This is the right end wall of a furnace's control cabinet. It lets in mains power and cooling air. Heights are from its bottom edge, depths from its vertical centreline.

- It closes a folded shell 620 mm deep and 525 mm high, whose two top edges are bevelled 28 x 28 mm with 4.5 mm outside bend radii.
- Mains inlet: 90 mm up, 60 mm toward the rear. Body 48 mm across, flange 75 mm square, four M4 screws on a 60 mm square, driven from outside.
- Isolator: 210 mm up, 70 mm toward the front. Shaft 7.8 mm, outer plate 64 mm square; its inner body has M4 threads on a 48 mm square.
- About 60 m³/h of air enters here, half of the estimated total.
- Live parts lie behind, so no finger may get in.
- Stiffening channels touch the inside up to 27 mm and from 498 mm upward.
- Yearly need: 60.

All the interfaces lie in one plane, so the wall is a flat laser-cut blank of 1.5 mm DC01, welded to the shell and powder-coated with it. Its outline follows the shell's outside, with 4.5 mm radii at the bevels, so the corner seam runs flush.

The inlet gets a 50 mm hole and four 5.4 mm holes for self-clinching nuts. A thread cut in the sheet would have only two turns (1.5 / 0.7). The isolator brings its own threads, so it needs just a 12 mm shaft hole and four 4.5 mm clearance holes.

Air enters through two rows of 24 upright slots, 40 x 5 mm. A finger can't pass a 5 mm slot. Together they open 93 cm², so 60 m³/h flows at 0.0167 / 0.0093 = 1.8 m/s. They lie 295 to 395 mm up, clear of the isolator below and the channel above. The webs between slots are 15.7 mm wide.

CAD program (build123d, mm):

```python
"""Right wall."""

from build123d import *

SHEET = 1.5  # painted steel
SIDES = (-1, 1)
CLEAR = {3: 3.4, 4: 4.5, 5: 5.5, 6: 6.6, 8: 9, 14: 14.5, 16: 17.5}  # clearance holes
CLINCH = {3: (4.2, 6.3, 1.5), 4: (5.4, 7.9, 2), 6: (8.7, 11, 4)}  # shank, body, height
CAB_W = 620
CAB_H = 525
CAB_Z = 110
CAB_CHAMFER, CAB_BEND = 28, 3
VENT_L, VENT_W, VENT_PITCH, VENTS = 40, 5, 20.7, 24
VENT_Z, VENT_ROW = 455, 60
MAINS_AT, MAINS_HOLE, MAINS_PITCH = (60, 200), 50, 60
ISOLATOR_AT, ISOLATOR_HOLE, ISOLATOR_PITCH = (-70, 320), 12, 48


def both_sides(half, *middle):
    """Half an outline, what lies on its middle line, and the half mirrored."""
    return [*half, *middle, *[(-p[0], *p[1:]) for p in reversed(half)]]


def outline(*points):
    face = Face(Wire.make_polygon(points))
    return face if face.normal_at().Z > 0 else -face


CAB_OUTLINE = both_sides([(CAB_W / 2, 0), (CAB_W / 2, CAB_H - CAB_CHAMFER), (CAB_W / 2 - CAB_CHAMFER, CAB_H)])
MAINS_SCREWS = [(s * MAINS_PITCH / 2, t * MAINS_PITCH / 2) for s in SIDES for t in SIDES]
ISOLATOR_SCREWS = [(s * ISOLATOR_PITCH / 2, t * ISOLATOR_PITCH / 2) for s in SIDES for t in SIDES]


def side_wall():
    with BuildPart() as wall:
        with BuildSketch(Plane.YZ) as blank:
            add(outline(*CAB_OUTLINE))
            fillet(blank.vertices().filter_by_position(Axis.Y, 1, CAB_H), CAB_BEND + SHEET)
            with Locations((0, VENT_Z - CAB_Z)), GridLocations(VENT_PITCH, VENT_ROW, VENTS, 2):
                SlotOverall(VENT_L, VENT_W, rotation=90, mode=Mode.SUBTRACT)
        extrude(amount=SHEET)
    return wall.part


with BuildPart() as wall:
    add(side_wall())
    with BuildSketch(Plane.YZ), Locations((0, -CAB_Z)):
        with Locations(MAINS_AT):
            Circle(MAINS_HOLE / 2)
            with Locations(MAINS_SCREWS):
                Circle(CLINCH[4][0] / 2)
        with Locations(ISOLATOR_AT):
            Circle(ISOLATOR_HOLE / 2)
            with Locations(ISOLATOR_SCREWS):
                Circle(CLEAR[4] / 2)
    extrude(amount=SHEET, mode=Mode.SUBTRACT)

result = wall.part
```
